This end piece joins the 5 mm sheath of a pull cord to a plastic mount, and passes the sheath's thrust of up to 312 N into the mount's face while the 1.5 mm cord runs straight through. Measured from that face, the mount has a 6.3 mm bore 8 mm deep with a 0.4 mm lead-in, then a 3 mm hole for the cord on the same axis; a flat surface runs alongside, 6 mm from the axis, in front of the face. Parallel to that surface the face is 12 mm wide, centred on the axis, and its two side edges are rounded by 2 mm, which leaves 8 mm flat. The cord moves at every step, the place is exposed to damp clothing, and 20 are needed a year.

Everything here lies on one axis, so the ferrule is turned, from C360 brass, which cuts cleanly. A 5 µm nickel coat protects it from damp.

A 9 mm head bears on the mount's face. Outside the lead-in and within the face's flat 8 mm that leaves 21 mm² of plastic, so 312 N press with 15 MPa. The head also stays 1.5 mm clear of the flat alongside.

The 6 mm spigot is 7 mm long. It stops 1 mm short of the bore's floor, so the head always seats first, and its 0.15 mm of play all round leaves room for adhesive.

The sheath sits 7 mm deep in a 5.2 mm bore with 1.9 mm of wall, and pushes on the step to the 2.5 mm cord hole. That hole clears the cord by 0.5 mm all round.

The model, in FreeCAD:

```python
"""Sheath ferrule."""

import FreeCAD as App
import Part
from FreeCAD import Vector

FERRULE_HEAD = (9, 9)
FERRULE_SPIGOT = (6, 7)
SHEATH_D = 5
SHEATH_DEPTH = 7
TENDON_HOLE = 2.5
LEAD_IN = 0.4


def turned(points):
    """A body of revolution about z from (radius, z) corners."""
    corners = [Vector(r, 0, z) for r, z in points]
    profile = Part.Face(Part.makePolygon(corners + corners[:1]))
    return profile.revolve(Vector(0, 0, 0), Vector(0, 0, 1), 360)


(head_d, head_l), (spigot_d, spigot_l) = FERRULE_HEAD, FERRULE_SPIGOT
ferrule = turned([
    (0, -spigot_l),
    (spigot_d / 2 - LEAD_IN, -spigot_l),
    (spigot_d / 2, LEAD_IN - spigot_l),
    (spigot_d / 2, 0),
    (head_d / 2, 0),
    (head_d / 2, head_l - 0.5),
    (head_d / 2 - 0.5, head_l),
    (0, head_l),
])
ferrule = ferrule.cut(Part.makeCylinder((SHEATH_D + 0.2) / 2, SHEATH_DEPTH, Vector(0, 0, head_l - SHEATH_DEPTH)))
ferrule = ferrule.cut(Part.makeCylinder(TENDON_HOLE / 2, head_l + spigot_l, Vector(0, 0, -spigot_l)))

result = ferrule
Part.show(result)
```
